- Last wheel of a small gear motor: it drives the output shaft at 30 to 36 rpm, half its pinion's speed, and limits the shaft's end travel.
- Datum: the shaft's axis and the cover's inner face.
- Pinion: 11 teeth, module 0.8, 20°, profile shift +0.3, axis 13.2 mm away, from 0.4 to 4.7 mm high with 0.15 mm of end float each way.
- Shaft: steel, with a 5 mm diamond knurl from 0.5 to 4.3 mm; below, 6.95 mm across.
- End stops: a brass lip, 7.4 to 10.2 mm across, at 0.3 mm, and an acetal seat, 6.4 mm across, at 4.5 mm. Float 0.2 mm each way.
- Room: the can's wall is 9.9 mm from the axis; another wheel passes at 4.7 mm.
- Torque: 78 mN m running, pulses of about 220 mN m when blocked. End load 8 N.
- Greased once, up to 100 °C. Yearly need: 500,000.

Half speed from 11 teeth needs 22. A profile shift of -0.3 answers the pinion's +0.3 and keeps the 13.2 mm centre distance. The tips reach 9.36 mm, about 0.5 mm short of the wall.

A blocked shaft sets the strength: 220/8.8 = 25 N on the teeth. The face is 3.6 mm wide, of which 3.35 mm stays in mesh at the worst end floats. That gives 25/(3.35 × 0.8 × 0.27) = 35 MPa, with 0.27 as the tooth's form factor. I choose glass-filled nylon to carry this in a warm can.

The gear is injection moulded over the knurl, which locks it to the shaft without play or a second joining step.

The 7 mm hub runs the knurl's full 3.8 mm and stops against the seat; the flat lower face stops against the brass lip. A 1.2 mm recess leaves a 2.4 mm web and 2 mm under the tooth roots, so the moulding shrinks more evenly.

CAD program (CadQuery, mm):

```python
"""Output gear."""

from math import acos, cos, degrees, pi, radians, sin, tan
import cadquery as cq

SHEET = 0.8
SHAFT_OUT = 16
KNURL_D = 5  # a hidden diamond knurl, drawn plain
BUSH_H = 4.5
LIP_H = 0.3
SEAT_H = 3
GEAR_ROOM = 7.5
MESHES = (  # module, pinion teeth, wheel teeth, the wheel's faces above the cover
    (0.6, 10, 25, (0.5, 1.7)),
    (0.6, 12, 24, (2.3, 4.1)),
    (0.7, 13, 26, (4.7, 7.1)),
    (0.8, 11, 22, (0.5, 4.1)),
)
PRESSURE, SHIFT, BACKLASH, GEAR_RIM = radians(20), 0.3, 0.2, 2.5  # shift, backlash and the rim under the roots in modules
OUTPUT_HUB_D = 7
SHAFT_FLOAT = 0.2
Z_COVER = SHAFT_OUT + BUSH_H
Z_GEARS = Z_COVER + SHEET
Z_PLATE = Z_GEARS + GEAR_ROOM
Z_KNURL = Z_GEARS + LIP_H + SHAFT_FLOAT
Z_TAIL = Z_PLATE - SEAT_H - SHAFT_FLOAT


def polar(r, angle):
    return r * cos(radians(angle)), r * sin(radians(angle))


def disc(d, z0, z1):
    return cq.Workplane("XY", origin=(0, 0, z0)).circle(d / 2).extrude(z1 - z0)


def teeth(module, count, shift, z0, z1):
    """Involute spur teeth with round roots; one tooth points along x."""
    pitch = module * count / 2
    base, root, tip = pitch * cos(PRESSURE), pitch + (shift - 1.25) * module, pitch + (shift + 1) * module
    foot = max(base, root + 0.4 * module)
    at_base = (pi / 2 + 2 * shift * tan(PRESSURE) - BACKLASH / 2) / count + tan(PRESSURE) - PRESSURE
    radii = [foot + (tip - foot) * share for share in (0, 0.1, 0.3, 0.6, 1)]
    flank = [(r, degrees(at_base - tan(acos(base / r)) + acos(base / r))) for r in radii]
    step = 360 / count
    outline = cq.Workplane("XY", origin=(0, 0, z0)).moveTo(*polar(foot, -flank[0][1]))
    for a in (step * n for n in range(count)):
        rising = [polar(r, a - half) for r, half in flank]
        falling = [polar(r, a + half) for r, half in reversed(flank)]
        outline = (
            outline.spline(rising[1:], includeCurrent=True)
            .threePointArc(polar(tip, a), falling[0])
            .spline(falling[1:], includeCurrent=True)
            .threePointArc(polar(root, a + step / 2), polar(foot, a + step - flank[0][1]))
        )
    return outline.close().extrude(z1 - z0)


def recess(n):
    """Radius, floor and open face of the recess in the wheel of mesh n, on the side away from the next mesh's pinion, or on top of the last wheel."""
    module, _, count, (low, high) = MESHES[n]
    back, face = (high, low) if n + 1 < len(MESHES) and MESHES[n + 1][-1][0] > low else (low, high)
    return module * (count / 2 - SHIFT - 1.25 - GEAR_RIM), face + (back - face) / 3, face


def wheel(n):
    """Wheel of mesh n; z = 0 is the cover's inner face."""
    module, _, count, (low, high) = MESHES[n]
    r, floor, face = recess(n)
    return teeth(module, count, -SHIFT, low, high).cut(disc(2 * r, floor, face))


gear = (
    wheel(3)
    .union(disc(OUTPUT_HUB_D, Z_KNURL - Z_GEARS, Z_TAIL - Z_GEARS))
    .faces("<Z")
    .workplane(origin=(0, 0, 0))
    .hole(KNURL_D)
)

result = gear
```
